To change tyres, a technician lifts one end of a 155 kg robot with a toe jack. The plastic belly can't bear that, so a hard point must carry the lift up to the chassis.

Heights are from the floor, on the robot's centre line:
- The chassis beam's flat underside is at 155 mm. An M8 screw comes down through it and stands out 15 mm.
- The belly's outer face is at 50 mm, with a round opening of 28 mm on the same axis.
- The jack must touch this part before the belly, yet the part may hang no more than 3 mm below it.
- Load: 800 N upward, seldom, perhaps a little off centre.
- Floors are dry but get mopped.
- Two in each robot, 40 a year.

This is a short strut, so a length of 25 mm round bar does the job. The 28 mm opening leaves 1.5 mm all round for the formed belly's tolerance.

It is 107.5 long and ends 47.5 above the floor, 2.5 below the belly's nominal face and so within the 3 allowed. Ending only 1 below would save a little ground clearance, but that is too little for the jack's toe to meet metal first: a formed belly that comes out 1.5 low would hang 0.5 below the post and take the lift. At 2.5, the post still ends 1 below such a belly.

800 N on 491 mm² is 1.6 MPa. Strength doesn't settle the diameter; a broad, steady foot on the beam does. Aluminium 6061-T6 is ample, doesn't rust when the floor is mopped, and turns quickly. The bar keeps its drawn skin, so the lathe only faces the ends, chamfers them and taps one.

The M8 thread is 20 deep for 15 of screw, so the screw pulls the post tight before it bottoms. The lower edge has a 1 mm chamfer, the upper one 0.5.

CAD program (CadQuery, mm):

```python
"""Jacking post."""

import cadquery as cq

CLEARANCE = 50
JACK_D, JACK_Z = 25, CLEARANCE - 2.5  # a jacking post under the middle of each caster beam; it ends below even a belly formed 1.5 low
CASTER_H = 155
PITCH = {3: 0.5, 4: 0.7, 5: 0.8, 6: 1, 8: 1.25, 10: 1.5, 12: 1.75}


def turned(profile):
    """Revolves a list of (diameter, z) about z."""
    return cq.Workplane("XZ").polyline([(d / 2, z) for d, z in profile]).close().revolve(360, (0, 0), (0, 1))


def tapped_hole(d, top, depth):
    """A blind tapped hole, down from z = top, with its tap drill's run-out and point."""
    drill = round(d - PITCH[d] + 0.001, 1)
    drill_end = top - depth - 3 * PITCH[d]
    return turned([
        (0, top),
        (d, top),
        (d, top - depth),
        (drill, top - depth),
        (drill, drill_end),
        (0, drill_end - 0.3 * drill),
    ])


JACK_L = CASTER_H - JACK_Z
JACK_PROFILE = [(JACK_D - 2, 0), (JACK_D, 1), (JACK_D, JACK_L - 0.5), (JACK_D - 1, JACK_L)]


def make_jacking_post():
    """A toe jack under it lifts one end of the robot, so that blocks go under the casters there.
    Here z = 0 is the post's lower end, JACK_Z above the floor; the tapped end is up, against the beam."""
    post = turned([(0, 0), *JACK_PROFILE, (0, JACK_L)])
    return post.cut(tapped_hole(8, JACK_L, 20))


result = make_jacking_post()
```
